A 16 mm welding cable leaves the turntable of a robot and crosses to the moving arm. It needs a support that holds it well out from the casting, in line with its path on the arm.

Take the machined seat on the casting as datum. It is about 102 mm long and 38 wide, with two M6 threads, 11 deep and 88 apart. Your part may overhang it by 5 mm at each end. The cable crosses midway between the two threads, square to their line, with its centre 44.5 mm above the seat. A clamp presses it onto your part until it is 15 mm high. That clamp is 20 mm wide and is held by two M4 screws, 34 apart, on the line of the M6 holes.

Allow for a pull of 100 N from the cable in any direction. There is spatter about. 300 a year.

The pressed cable's centre lies 7.5 mm above whatever it rests on, so my top face has to be 37 mm above the seat. A hat-shaped strap gets there with one blank and four bends, where a solid block would be milled mostly to chips.

I use 4 mm S235, 26 mm wide, laser-cut, bent to an inside radius of 4 mm, and powder coated. A sideways pull of 100 N bends each leg. Taken as hinged at the feet, that is 50 N × 35 mm over 26 × 4² / 6 = 69 mm³, or 25 MPa.

The legs stand 48 mm apart inside. That leaves the M6 heads 7 mm from the foot's bend. The clamp's M4 threads are cut straight through the top, with more than five turns in 4 mm, so no nuts are needed underneath. Their 3.3 mm holes end only 1.4 mm from the bends, which would pull them out of round, so they are left out of the laser-cut blank, and drilled and tapped after bending. The feet have rounded ends.

The model, in CadQuery:

```python
"""Saddle."""

import cadquery as cq

CLEAR = {3: 3.4, 4: 4.5, 5: 5.5, 6: 6.6, 8: 9, 10: 11, 12: 13.5}

SADDLE_SPAN = 88
SADDLE_RISE = 33
SADDLE_W = 26
SADDLE_T = 4
NARROW_SPAN = 34


def hat_strap(span, inside, height, thickness, width, crown, hole):
    """A strap with two round-ended feet on z = 0."""
    end, half = span / 2 + width * 0.4, inside / 2
    top, outer = height + thickness, half + thickness
    near = [(-end, 0), (-half, 0), (-half, height), (half, height), (half, 0), (end, 0)]
    far = [(end, thickness), (outer, thickness), (outer, top), (-outer, top), (-outer, thickness), (-end, thickness)]
    strap = cq.Workplane("XZ").polyline(near + far).close().extrude(width / 2, both=True)

    def bends(low, high):
        return strap.edges("|Y").filter(
            lambda e: abs(e.Center().x) < outer + 1 and any(abs(e.Center().z - z) < 0.01 for z in (low, high))
        )

    strap = bends(thickness, height).fillet(crown)
    strap = bends(0, top).fillet(crown + thickness)
    strap = strap.edges("|Z and (<X or >X)").fillet(width * 0.3)
    return (
        strap.copyWorkplane(cq.Workplane("XY", origin=(0, 0, thickness)))
        .pushPoints([(-span / 2, 0), (span / 2, 0)])
        .hole(hole, thickness)
    )


SADDLE_STRAP = (SADDLE_SPAN, 48, SADDLE_RISE, SADDLE_T, SADDLE_W, SADDLE_T, CLEAR[6])

# Clamp holes
saddle = (
    hat_strap(*SADDLE_STRAP)
    .copyWorkplane(cq.Workplane("XY", origin=(0, 0, SADDLE_RISE + SADDLE_T)))
    .pushPoints([(-NARROW_SPAN / 2, 0), (NARROW_SPAN / 2, 0)])
    .hole(4, SADDLE_T)
)

result = saddle
```
